Folding arm for a 250 g quadcopter, 200,000 a year. Origin on the fold axis in the arm's underside, x toward the motor, z up, mm; it folds 134° toward −y.

- Hinge: 5.4 post between plates at z −0.1 and 8.2.
- Stops: open, a face at x −7, y 3.5 to 7.3; folded, a rib against the side y −7, x 17 to 22.
- A spring (2.6 diameter, 4.3 long) and a 2.6 x 3 wedge stand at x 6, and go in from above.
- Motor: axis x 48.5, seat z 8, flange 13.6, three M1.6 threads at 5.25 radius, at 0° and ±120°; a 6.2 bearing flange projects below. The rotor is 18.4 across.
- Five wires run from the motor and a lamp, round the post's +y side, at every fold angle.
- A cover closes the underside: 1.4 screws at (11.5, 0), (48.5, ±8.3).
- The lamp's board is 15 x 5.6 x 0.8, centred at x 25, its top at z 4.1. A propeller guard takes hold of a lug at the pod's far end, 3 wide, 1.1 proud and 4.5 high.
- Loads: 1.8 N up at the motor, 7.4 N up at x 54.1 in a hard landing.

The wires are laid in from below, and lamp and screws go in there too, so the arm is an open channel: a beam 14 x 8 mm with 1 mm walls, running into a round motor pod. It moulds without slides.

The landing sizes it. At the wire window, without its framing, the section modulus is about 16 mm³, so 7.4 N x 46.6 mm gives 22 MPa. I choose PC-ABS for its toughness in a crash. A lintel and a web frame the window, which is 4.4 mm high and open toward the fold side, so the wires leave freely at any angle.

The hinge sleeve is 7.6 mm outside. Its bore narrows from 5.65 mm at both ends, as two cores meet in the middle. The tail keeps one square corner for the open stop. A pocket open above takes spring and wedge.

The pod's bore is 19.8 mm at its mouth, and at least 0.6 mm a side clear of the rotor. The motor sits on a 1.8 mm floor, a hub on spokes, with the rim cored between them to save weight.

CAD program (CadQuery, mm):

```python
"""Folding arm. The functions build its mirror image, which folds toward +y; the last lines mirror it, so that it folds toward -y."""

import math
import cadquery as cq

THIN_WALL = 1.0
RIB = 1.0
DRAFT = 1.0
FINE_DRAFT = 0.6
CORNER, ROOT_ROUND = 0.5, 0.3  # radius of the inside corners between walls; at the feet of ribs and bosses
SHUT_DRAFT = 3  # the edges of notches in a wall, where the mould's halves shut on each other
SMALL_PILOT = 1.1
SMALL_BOSS = 3.0
ARM_LENGTH, BEAM_HALF, BEAM_HEIGHT, BEAM_CHAMFER, BEAM_CEILING = 48.5, 7, 8, 0.7, 7
DASH_X, DASH_Y, DASH_SIZE = (20, 25.5, 31), 4.8, (2.8, 0.8, 0.25)
POD_RADIUS, POD_TOP, POD_BORE, POD_CHAMFER, POD_CEILING = 12.2, 14.6, 19.8, (1.3, 2), 6.2
POD_HUB, POD_SPOKE, POD_LIP = 14.8, 4, 12.4  # the motor's floor is a hub on spokes; between them the rim is hollow up to the lip
LUG_WIDTH, LUG_PROUD, LUG_TOP = 3, 1.1, 4.5  # takes a propeller guard
COVER_END = 38.6
COVER_SCREWS = [(11.5, 0, 1.3), (ARM_LENGTH, 8.3, 0), (ARM_LENGTH, -8.3, 0)]  # x, y, z under the head
LIGHT_X = 25
LIGHT_BOARD = (15, 5.6, 0.8)
LIGHT_Z = 3.3
WIRE_WINDOW, STOP_Y = (7.5, 4.4), -3.5  # how far out along the beam, and how high; it begins beside the open stop
HINGE_BORE = 5.65
HINGE_SLEEVE = 7.6
DETENT_RADIUS = 6
PLUNGER, PLUNGER_PLAY, POCKET_FLOOR = (2.6, 3, 2.8), 0.25, 1
MOTOR_SCREW = 1.6
MOTOR_BOLT_RADIUS = 5.25
WIRE_SLOT = (-7.6, -4.4, 6.6)  # in the pod's floor: x from, x to, width; it passes the motor's plug
BEARING_FLANGE = (6.2, 0.6)


def tan(degrees):
    return math.tan(math.radians(degrees))


def polar(radius, degrees):
    return radius * math.cos(math.radians(degrees)), radius * math.sin(math.radians(degrees))


DETENT = (DETENT_RADIUS, 0)
MOTOR_BOLTS = [polar(MOTOR_BOLT_RADIUS, angle) for angle in (0, 120, 240)]


def rectangle(x0, x1, y0, y1):
    return [(x0, y0), (x1, y0), (x1, y1), (x0, y1)]


def centred(at, size):
    return rectangle(at[0] - size[0] / 2, at[0] + size[0] / 2, at[1] - size[1] / 2, at[1] + size[1] / 2)


def outline(points, z, inset=0.0):
    """A closed wire through the counterclockwise points at height z, its edges moved in by inset."""
    corners = [cq.Vector(x, y, z) for x, y in points]
    inward = [cq.Vector(0, 0, 1).cross(b - a).normalized() for a, b in zip(corners, [*corners[1:], corners[0]])]
    moved = [p + (inward[k - 1] + inward[k]) * (inset / (1 + inward[k - 1].dot(inward[k]))) for k, p in enumerate(corners)]
    return cq.Wire.makePolygon(moved, close=True)


def drafted(points, z0, z1, draft=DRAFT):
    """A prism that has the outline at z0 and narrows toward z1."""
    return cq.Solid.makeLoft([outline(points, z0), outline(points, z1, abs(z1 - z0) * tan(draft))], True)


def rib(points, tip, root):
    """A rib or pad that has the outline at its tip and widens toward its root."""
    return drafted(points, tip, root, -FINE_DRAFT)


def notch(points, floor, mouth, draft=SHUT_DRAFT):
    """The cut for a notch in a wall, that has the outline at its floor and widens toward its mouth."""
    return drafted(points, floor, mouth, -draft)


def post(at, diameter, z0, z1, draft=FINE_DRAFT):
    """A round post, or the hole for one, that has the diameter at z0 and narrows toward z1."""
    radius, height = diameter / 2, abs(z1 - z0)
    (low, low_radius), (_, high_radius) = sorted([(z0, radius), (z1, radius - height * tan(draft))])
    return cq.Solid.makeCone(low_radius, high_radius, height, cq.Vector(*at, low))


def boss(at, diameter, tip, root):
    """A boss, or a counterbore, that has the diameter at its tip and widens toward its root."""
    return post(at, diameter, tip, root, -FINE_DRAFT)


def eased(room, mouth, radius=CORNER):
    """A room with its corners rounded, but for those round the open face, which lies at the height mouth."""
    return cq.Workplane(obj=room).edges().filter(lambda edge: abs(edge.Center().z - mouth) > 0.01).fillet(radius)


def beam_outline(inset, z, end):
    """The beam seen from above: round at the hinge, with a square tail corner that stops it when open."""
    half = BEAM_HALF - inset
    return (
        cq.Workplane(origin=(0, 0, z))
        .moveTo(-half, 0)
        .lineTo(-half, -half)
        .lineTo(end - inset, -half)
        .lineTo(end - inset, half)
        .lineTo(0, half)
        .threePointArc(polar(half, 135), (-half, 0))
        .close()
        .val()
    )


def beam_tiers(*levels, end=ARM_LENGTH):
    return cq.Solid.makeLoft([beam_outline(inset, z, end) for z, inset in levels], True)


def guard_lug():
    rim = ARM_LENGTH + POD_RADIUS
    return rectangle(rim - 0.9, rim + LUG_PROUD, -LUG_WIDTH / 2, LUG_WIDTH / 2)


def arm_body():
    """Beam and motor pod as one solid."""
    knee, lean = POD_TOP - POD_CHAMFER[1], (BEAM_HEIGHT - BEAM_CHAMFER) * tan(DRAFT)
    edge = POD_RADIUS - knee * tan(DRAFT)
    return (
        cq.Workplane("XZ", origin=(ARM_LENGTH, 0, 0))
        .polyline([(0, 0), (POD_RADIUS, 0), (edge, knee), (edge - POD_CHAMFER[0], POD_TOP), (0, POD_TOP)])
        .close()
        .revolve(360, (0, 0, 0), (0, 1, 0))
        .union(beam_tiers((0, 0), (BEAM_HEIGHT - BEAM_CHAMFER, lean), (BEAM_HEIGHT, lean + BEAM_CHAMFER)))
        .union(drafted(guard_lug(), 0, LUG_TOP))
    )


def wire_window():
    """The wires wrap the sleeve on the outside of the bend, and leave here at every angle of the fold."""
    lean = WIRE_WINDOW[1] * tan(SHUT_DRAFT)
    return notch(rectangle(-9, WIRE_WINDOW[0] - lean, STOP_Y + lean, 9), WIRE_WINDOW[1], -1)


def detent_pocket(wall=0.0):
    """Open above, so that spring and plunger stay in it until the hinge's upper plate is on; with wall, the block round it."""
    points = centred(DETENT, [size + PLUNGER_PLAY + 2 * wall for size in PLUNGER[:2]])
    return rib(points, POCKET_FLOOR - wall, BEAM_CEILING + 0.4) if wall else drafted(points, BEAM_HEIGHT, POCKET_FLOOR, FINE_DRAFT)


def arm_room(wall, ceiling, pod_ceiling):
    """The channel under the beam and the room under the motor's floor."""
    channel = beam_tiers((0, wall), (ceiling, wall + ceiling * tan(DRAFT)), end=COVER_END + 2.2)
    pod_room = post((ARM_LENGTH, 0), 2 * (POD_RADIUS - wall - 0.1), 0, pod_ceiling, DRAFT)
    return eased(channel, 0).union(eased(pod_room, 0))


def pod_pockets(wall):
    """They core the pod's rim from below, between the beam and the spokes that run to the lug and past the cover's two bosses."""
    centre, reach, start = (ARM_LENGTH, 0), 2 * POD_RADIUS, POD_CEILING - 1
    bars = [centred(centre, (reach, LUG_WIDTH)), centred(centre, (POD_SPOKE, reach)), rectangle(0, ARM_LENGTH, THIN_WALL - BEAM_HALF, BEAM_HALF - THIN_WALL)]
    room = cq.Workplane(obj=post(centre, 2 * (POD_RADIUS - wall - 0.25), start, POD_LIP, DRAFT))
    room = room.cut(post(centre, POD_HUB, start, POD_TOP, -SHUT_DRAFT))
    for bar in bars:
        room = room.cut(notch(bar, start, POD_TOP))
    return [eased(pocket, start) for pocket in room.solids().vals()]


def make_arm_a():
    """Beam and motor pod, open below."""
    root = BEAM_CEILING + 0.4
    slot_from, slot_to, slot_width = WIRE_SLOT
    arm = (
        arm_body()
        .cut(arm_room(THIN_WALL, BEAM_CEILING, POD_CEILING))
        .cut(eased(post((ARM_LENGTH, 0), POD_BORE, POD_TOP, BEAM_HEIGHT, DRAFT), POD_TOP))
        .cut(wire_window())
    )
    # hinge sleeve with its lead-ins, the detent's pocket, and a gusset behind the open stop
    arm = (
        arm.union(boss((0, 0), HINGE_SLEEVE, 0, root))
        .edges(cq.selectors.NearestToPointSelector((0, 0, BEAM_CEILING)))
        .fillet(CORNER)
        .union(detent_pocket(THIN_WALL - 0.1))
        .union(rib([(-6.4, -6.4), (-4.2, -6.4), (-6.4, -4.2)], 0, root))
    )
    # a lintel and a web frame the wire window, and tie the side wall to the pocket
    window_end, wall_middle = WIRE_WINDOW[0] + 0.1, BEAM_HALF - THIN_WALL / 2
    arm = (
        arm.union(rib(rectangle(0, window_end + RIB, wall_middle - 1.5 * RIB, wall_middle), WIRE_WINDOW[1], root))
        .union(rib(rectangle(window_end, window_end + RIB, 1.5, wall_middle), 0.1, root))
        .cut(detent_pocket())
    )
    for z in (0, BEAM_HEIGHT):
        arm = arm.cut(post((0, 0), HINGE_BORE, z, BEAM_HEIGHT / 2, DRAFT))
    for z in (0, BEAM_HEIGHT):
        arm = arm.cut(post((0, 0), HINGE_BORE + 0.5, z, abs(z - 0.4), 45))
    # bosses for the leg cover, and a rib that backs the light board
    for x, y, seat in COVER_SCREWS:
        ceiling = POD_CEILING if x == ARM_LENGTH else BEAM_CEILING
        arm = (
            arm.union(boss((x, y), SMALL_BOSS, seat + THIN_WALL, root))
            .edges(cq.selectors.NearestToPointSelector((x, y, ceiling)))
            .fillet(ROOT_ROUND)
            .cut(cq.Workplane(origin=(x, y, seat)).circle(SMALL_PILOT / 2).extrude(POD_CEILING - seat))
        )
    rib_x = LIGHT_X + 5
    arm = (
        arm.union(rib(centred((rib_x, 0), (RIB, 5)), LIGHT_Z + LIGHT_BOARD[2], root))
        .edges(cq.selectors.BoxSelector((rib_x - 1, -3, BEAM_CEILING - 0.1), (rib_x + 1, 3, BEAM_CEILING + 0.1)))
        .fillet(ROOT_ROUND)
    )
    # the motor's floor: its spokes, a hole that clears the lower bearing's flange, three bolt holes, a slot for the phases
    for pocket in pod_pockets(THIN_WALL):
        arm = arm.cut(pocket)
    motor_holes = (
        cq.Workplane(origin=(ARM_LENGTH, 0, POD_CEILING))
        .circle(BEARING_FLANGE[0] / 2 + 0.1)
        .pushPoints(MOTOR_BOLTS)
        .circle(MOTOR_SCREW / 2 + 0.1)
        .extrude(BEAM_HEIGHT - POD_CEILING)
    )
    wire_slot = (
        cq.Workplane(origin=(ARM_LENGTH + (slot_from + slot_to) / 2, 0, POD_CEILING))
        .rect(slot_to - slot_from, slot_width)
        .extrude(BEAM_HEIGHT - POD_CEILING)
        .edges("|Z")
        .fillet(0.8)
    )
    dashes = (
        cq.Workplane(origin=(0, 0, BEAM_HEIGHT))
        .pushPoints([(x, y) for x in DASH_X for y in (DASH_Y, -DASH_Y)])
        .rect(*DASH_SIZE[:2])
        .extrude(-DASH_SIZE[2])
    )
    return arm.cut(motor_holes).cut(wire_slot).cut(dashes)


result = make_arm_a().mirror("XZ")
```
